We need 200,000 a year of the lid that closes a servo's gear room, guides its output shaft and hangs the unit from grommets in 4.4 mm seats on 49.5 x 10 mm, each open to the end by a 2.7 mm slot. From the centre of its lower edge, 40.4 x 19.6 mm, with x toward the motor, in mm: the output axis is at x -10.4, with a 17.0 wheel up to 3.9, a 9 x 2.5 bushing whose lower face is at 9.1, and a 6 shaft whose wheel hub starts at 13.3; at x 1.0 a 15.3 gear reaches 7.95 but bears at 5.95 inside a 10.1 recess, on a 1.5 pin ending at 9.3; at x 10.3 a 5.3 gear bears at 7.8, its pin ending at 10.0. A rim on the case below, 38.1 x 17.3 outside, rises 0.8 into the lid and locates it; it keeps within the middle 29.4 of the sides and 9 of the ends, which leaves the corners free for the screws' posts. Screws of 2 mm on 35.8 x 15 rise 6.1 into it, a 10.6 x 16 label goes on top, and a stall loads the first pin's end with about 78 N.

The lid places three axes at once, so all its seats are formed in one straight-pull ABS moulding. Two bosses come down from the ceiling to 0.25 mm above the gears' bearing faces and hold the pins in blind sockets. The first socket grips over 2.8 mm, so 78 N is 78 / (1.5 x 2.8) = 19 MPa. The second boss is shifted 0.4 mm away from the 15.3 mm gear, which could otherwise rub on it when it rises in its play.

Six crush ribs leave 8.91 mm for the 9 mm bushing, so it centres and holds without glue. Beside the output wheel the wall is hollowed to about 0.9 mm, for 0.4 mm of clearance.

The tabs are 2.4 mm thick with a thin gusset at each end. Screws form their own thread in 1.65 mm pilots. The label lies in a recess 0.2 mm deep, which protects its edges.

CAD program (CadQuery, mm):

```python
"""Top cover. The origin lies 26.7 below the centre of its lower edge, in the underside of the servo's case."""

from math import radians, tan
import cadquery as cq

CASE_L, CASE_W, CASE_R = 40.8, 20, 1.0
LOWER_SEAM, UPPER_SEAM, SHOULDER = 5, 26.7, 35
DRAFT = 0.5
STEP_DRAFT = 2
EDGE_R = 0.3
RING_R = 0.45
WALL, COVER_WALL, ATTIC_WALL = 1.2, 1.1, 1.0
MOUTH_CHAMFER = 0.3
CORNER_R = 0.8
ROOT_R = 0.4
OUTPUT_X, MIDDLE_X = -10.4, 1.0
END_X = 10.3
PLATFORM_Z, PLATFORM_W, PLATFORM_END, DISC_D = 37, 18.2, 14.7, 19.4
FRAME_Z, FRAME_START, NUB_D = 37.5, 2.0, 3.8
RECESS_L, RECESS_W, RECESS_DEPTH = 11.0, 16.4, 0.2
BULGE_X, BULGE_D, BULGE_Z = 12.4, 10, 36.5
LOWER_RING_D, LOWER_RING_Z, UPPER_RING_D, CASE_H = 13.3, 38.3, 10.9, 39.5
TAB_SPAN, TAB_W, TAB_T, TAB_R, TAB_EDGE_R = 55.4, 18.2, 2.4, 1.6, 0.15
MOUNT_X, MOUNT_Y, MOUNT_D, MOUNT_SLOT = 49.5, 10, 4.4, 2.7  # standard servo mounting pattern
GUSSET_T, GUSSET_H = 1.0, 1.5
SCREW_D = 2
SCREW_PITCH = 0.6
SCREW_X, SCREW_Y = 35.8, 15
PILOT_D = 1.65
PILOT_DEPTH = 7.3
POST_D = 4.1


class Teeth:
    """A ring of involute teeth. The flanks run from the tip circle down to the form circle, where a full round root joins them."""

    def __init__(self, count, module, pressure_angle, shift, tip_d, form_d, face):
        self.count = count
        self.module = module
        self.pressure_angle = pressure_angle
        self.shift = shift
        self.tip_d = tip_d
        self.form_d = form_d
        self.face = face


WHEEL_1 = Teeth(53, 0.3, 20, -0.45, 16.22, 15.02, 0.9)
PINION_1 = Teeth(8, 0.4, 25, 0.5, 4.3, 2.78, 2.4)
PINION_2, WHEEL_3 = Teeth(8, 0.5, 25, 0.35, 5.3, 3.52, 3.9), Teeth(29, 0.5, 25, -0.25, 15.3, 13.56, 3.7)
PINION_3, OUTPUT_WHEEL = Teeth(10, 0.65, 20, 0.35, 8.32, 6.14, 5.35), Teeth(24, 0.65, 20, 0.25, 16.96, 14.91, 5)
OUTPUT_GAP = 0.4
FACE_GAP = 0.35
END_PLAY = 0.25
LEAD_IN = 0.3
BORE_CHAMFER = 0.15
WHEEL_3_RECESS = 2
PIN_D = 1.5
MIDDLE_PIN_L = 15.8
END_PIN_L = 11.8
PIN_ROOM = 0.15
PIN_BOSS_D, MIDDLE_BOSS_D, END_BOSS_SHIFT = 3.6, 4.6, 0.4
PIN_CUP_H = 0.8
PIN_FLOOR = 0.7
BOARD_T = 0.8
BOARD_Z = 2.5
MOTOR_L = 17
DECK_T = 1.5
THRUST_H = 0.5
HOOD_H = 3.5
HOOD_ROOF = 1.1
BUSHING_D = 9
BUSHING_L = 2.5
BUSHING_SEAT = 9.16
SHAFT_HOLE = 6.6
CRUSH_RIBS, CRUSH_R, CRUSH_BORE = 6, 0.5, 8.91  # ribs in the bushing's seat, and the bore that their crests leave
MIDDLE_H = UPPER_SEAM - LOWER_SEAM
TAPER = tan(radians(DRAFT))
COVER_L, COVER_W = CASE_L - 2 * TAPER * MIDDLE_H, CASE_W - 2 * TAPER * MIDDLE_H
MOTOR_Z = BOARD_Z + BOARD_T + MOTOR_L
DECK_Z = MOTOR_Z + DECK_T
HOOD_CEILING = DECK_Z + HOOD_H - HOOD_ROOF
GEAR_1_Z = DECK_Z + THRUST_H
GEAR_3_Z = GEAR_1_Z + WHEEL_1.face + PINION_1.face
GEAR_2_TOP = GEAR_3_Z + PINION_3.face - FACE_GAP + PINION_2.face
GEAR_3_TOP = GEAR_3_Z + PINION_3.face + WHEEL_3.face
MIDDLE_PIN_Z, END_PIN_Z = MOTOR_Z - PIN_CUP_H + PIN_FLOOR, HOOD_CEILING + PIN_FLOOR
CEILING = PLATFORM_Z - WALL
RECESS_X = (FRAME_START + PLATFORM_END) / 2


def cone(d, start, end, draft, x=0, y=0):
    """A round boss or core pin, d across at height start, that narrows toward height end."""
    height = abs(end - start)
    base, axis = cq.Vector(x, y, start), cq.Vector(0, 0, end - start)
    if draft == 0:
        return cq.Solid.makeCylinder(d / 2, height, base, axis)
    return cq.Solid.makeCone(d / 2, d / 2 - height * tan(radians(draft)), height, base, axis)


def drafted(plan, start, end, draft):
    """A plan drawn on XY, raised or sunk from height start, that narrows toward height end."""
    base = cq.Plane(origin=(0, 0, start), xDir=(1, 0, 0), normal=(0, 0, end - start))
    return cq.Workplane(base).placeSketch(plan).extrude(abs(end - start), taper=draft)


def room(length, width, mouth, floor, draft):
    """The hollow of a case part: a screw post in each corner, and blends at the posts and round the floor."""
    plan = (
        cq.Sketch()
        .rect(length, SCREW_Y - POST_D)
        .rect(SCREW_X - POST_D, width)
        .clean()
        .vertices("not (>X or <X or >Y or <Y)")
        .fillet(POST_D / 2)
        .reset()
        .vertices(">X or <X or >Y or <Y")
        .fillet(CORNER_R)
        .reset()
    )
    hollow = drafted(plan, mouth, floor, draft)
    return edges_at(hollow, floor).fillet(ROOT_R)


def edges_at(body, z):
    return body.edges().filter(lambda edge: all(abs(vertex.Z - z) < 1e-4 for vertex in edge.Vertices()))


# Shell
outline = cq.Sketch().rect(COVER_L, COVER_W).vertices().fillet(CASE_R - TAPER * MIDDLE_H).reset()
cover = drafted(outline, UPPER_SEAM, SHOULDER, DRAFT)
cover = edges_at(cover, SHOULDER).fillet(EDGE_R)

# Keyhole platform over the gears, the label's frame with its nub over the middle pin, and the bulge behind it
foot = SHOULDER - 2 * EDGE_R
keyhole = (
    cq.Sketch()
    .push([(OUTPUT_X, 0)])
    .circle(DISC_D / 2)
    .reset()
    .push([((OUTPUT_X + FRAME_START + 1) / 2, 0)])
    .rect(FRAME_START + 1 - OUTPUT_X, PLATFORM_W - 0.1)
    .reset()
    .clean()
    .vertices("<X")
    .fillet(1)
    .reset()
)
cover = cover.union(drafted(keyhole, foot, PLATFORM_Z, STEP_DRAFT))
cover = cover.faces(">Z").edges("not >X").fillet(EDGE_R)
cover = cover.union(cone(BULGE_D, SHOULDER, BULGE_Z, STEP_DRAFT, BULGE_X))
cover = edges_at(cover, BULGE_Z).fillet(EDGE_R)
frame = (
    cq.Sketch()
    .push([(RECESS_X, 0)])
    .rect(PLATFORM_END - FRAME_START + 0.2, PLATFORM_W + 0.1)
    .reset()
    .push([(MIDDLE_X, 0)])
    .circle(NUB_D / 2)
    .reset()
    .clean()
    .vertices("not (>Y or <Y)")
    .fillet(EDGE_R)
    .reset()
    .vertices(">Y or <Y")
    .fillet(0.6)
    .reset()
)
cover = cover.union(drafted(frame, foot, FRAME_Z, STEP_DRAFT))
cover = edges_at(cover, FRAME_Z).fillet(0.2)
recess = cq.Sketch().push([(RECESS_X, 0)]).rect(RECESS_L, RECESS_W).reset().vertices().fillet(0.4).reset()
cover = cover.cut(drafted(recess, FRAME_Z, FRAME_Z - RECESS_DEPTH, STEP_DRAFT))

# Stepped boss round the shaft
for d, bottom, top in ((LOWER_RING_D, PLATFORM_Z, LOWER_RING_Z), (UPPER_RING_D, LOWER_RING_Z, CASE_H)):
    cover = cover.union(cone(d, bottom, top, STEP_DRAFT, OUTPUT_X))
    cover = edges_at(cover, top).fillet(RING_R)

# Forked mounting tabs and their gussets
tab_top, gusset_root, gusset_tip = UPPER_SEAM + TAB_T, COVER_L / 2 - COVER_WALL / 2, TAB_SPAN / 2 - EDGE_R
slot_y = (MOUNT_Y + MOUNT_SLOT) / 2 + 0.01
slot_corners = cq.selectors.BoxSelector((-TAB_SPAN, -slot_y, -1), (TAB_SPAN, slot_y, 1)) - cq.selectors.BoxSelector(
    (-MOUNT_X / 2, -slot_y, -1), (MOUNT_X / 2, slot_y, 1)
)
tabs = (
    cq.Sketch()
    .rect(TAB_SPAN, TAB_W)
    .vertices()
    .fillet(TAB_R)
    .reset()
    .rarray(MOUNT_X, MOUNT_Y, 2, 2)
    .circle(MOUNT_D / 2, mode="s")
    .reset()
    .rarray(TAB_SPAN, MOUNT_Y, 2, 2)
    .rect(TAB_SPAN - MOUNT_X, MOUNT_SLOT, mode="s")
    .reset()
    .clean()
    .vertices(slot_corners)
    .fillet(0.2)
    .reset()
)
plate = drafted(tabs, UPPER_SEAM, tab_top, 1)
cover = cover.union(edges_at(plate, tab_top).fillet(TAB_EDGE_R))
gussets = (
    cq.Workplane("XZ")
    .polyline([(-gusset_tip, tab_top), (gusset_tip, tab_top), (gusset_root, tab_top + GUSSET_H), (-gusset_root, tab_top + GUSSET_H)])
    .close()
    .extrude(GUSSET_T / 2, both=True)
)
cover = cover.union(gussets)

# Gear room, its walls hollowed round the output wheel, and pilot holes for the screws
roof = SHOULDER - WALL
cover = cover.cut(room(COVER_L - 2 * COVER_WALL, COVER_W - 2 * COVER_WALL, UPPER_SEAM, roof, DRAFT))
mouth = cover.faces("<Z").val().innerWires()[0]
cover = cover.newObject(mouth.Edges()).chamfer(MOUTH_CHAMFER)
cover = cover.cut(cone(OUTPUT_WHEEL.tip_d + 2 * OUTPUT_GAP, UPPER_SEAM, GEAR_3_Z + OUTPUT_WHEEL.face + END_PLAY + OUTPUT_GAP, DRAFT, OUTPUT_X))
attic = (
    cq.Sketch()
    .push([(OUTPUT_X, 0)])
    .circle(DISC_D / 2 - WALL)
    .reset()
    .push([((OUTPUT_X + PLATFORM_END - WALL) / 2, 0)])
    .rect(PLATFORM_END - WALL - OUTPUT_X, PLATFORM_W - 2 * ATTIC_WALL)
    .reset()
    .clean()
    .vertices()
    .fillet(0.6)
    .reset()
)
cover = cover.cut(drafted(attic, roof - ROOT_R, CEILING, STEP_DRAFT))
cover = edges_at(cover, CEILING).fillet(ROOT_R)
cover = cover.cut(cone(BULGE_D - 2 * WALL, roof, BULGE_Z - WALL, STEP_DRAFT, BULGE_X))
for x in (-SCREW_X / 2, SCREW_X / 2):
    for y in (-SCREW_Y / 2, SCREW_Y / 2):
        cover = cover.cut(cone(PILOT_D, UPPER_SEAM, UPPER_SEAM + PILOT_DEPTH, DRAFT, x, y))
        cover = cover.cut(cone(SCREW_D, UPPER_SEAM, UPPER_SEAM + SCREW_PITCH, 20, x, y))

# Thrust bosses with the pins' blind sockets; the end pin's boss shuns gear 3
sockets = (
    (MIDDLE_X, MIDDLE_BOSS_D, 0, GEAR_3_TOP - WHEEL_3_RECESS, MIDDLE_PIN_Z + MIDDLE_PIN_L),
    (END_X, PIN_BOSS_D, END_BOSS_SHIFT, GEAR_2_TOP, END_PIN_Z + END_PIN_L),
)
for x, boss_d, shift, gear_top, pin_top in sockets:
    face = gear_top + END_PLAY
    cover = cover.union(cone(boss_d, CEILING, face, STEP_DRAFT, x + shift))
    cover = cover.cut(cone(PIN_D, face, pin_top + PIN_ROOM, 0, x))
    cover = cover.cut(cone(PIN_D + 2 * BORE_CHAMFER, face, face + LEAD_IN, 45, x))

# The bushing's seat, whose crush ribs centre and hold it, and the shaft's way out
cover = cover.cut(cone(BUSHING_SEAT, CEILING, CEILING + BUSHING_L, 0, OUTPUT_X))
ribs = (
    cq.Workplane("XY", origin=(OUTPUT_X, 0, CEILING))
    .polarArray(BUSHING_D / 2 + LEAD_IN, 0, 360, CRUSH_RIBS)
    .circle(CRUSH_R)
    .extrude(BUSHING_L)
)
cover = cover.union(ribs)
cover = cover.cut(cone(CRUSH_BORE, CEILING, CEILING + BUSHING_L, 0, OUTPUT_X))
cover = cover.cut(cone(BUSHING_D + 2 * LEAD_IN, CEILING, CEILING + 2 * LEAD_IN, 45, OUTPUT_X))
cover = cover.cut(cone(SHAFT_HOLE, CEILING + BUSHING_L, CASE_H, STEP_DRAFT, OUTPUT_X))

result = cover
```
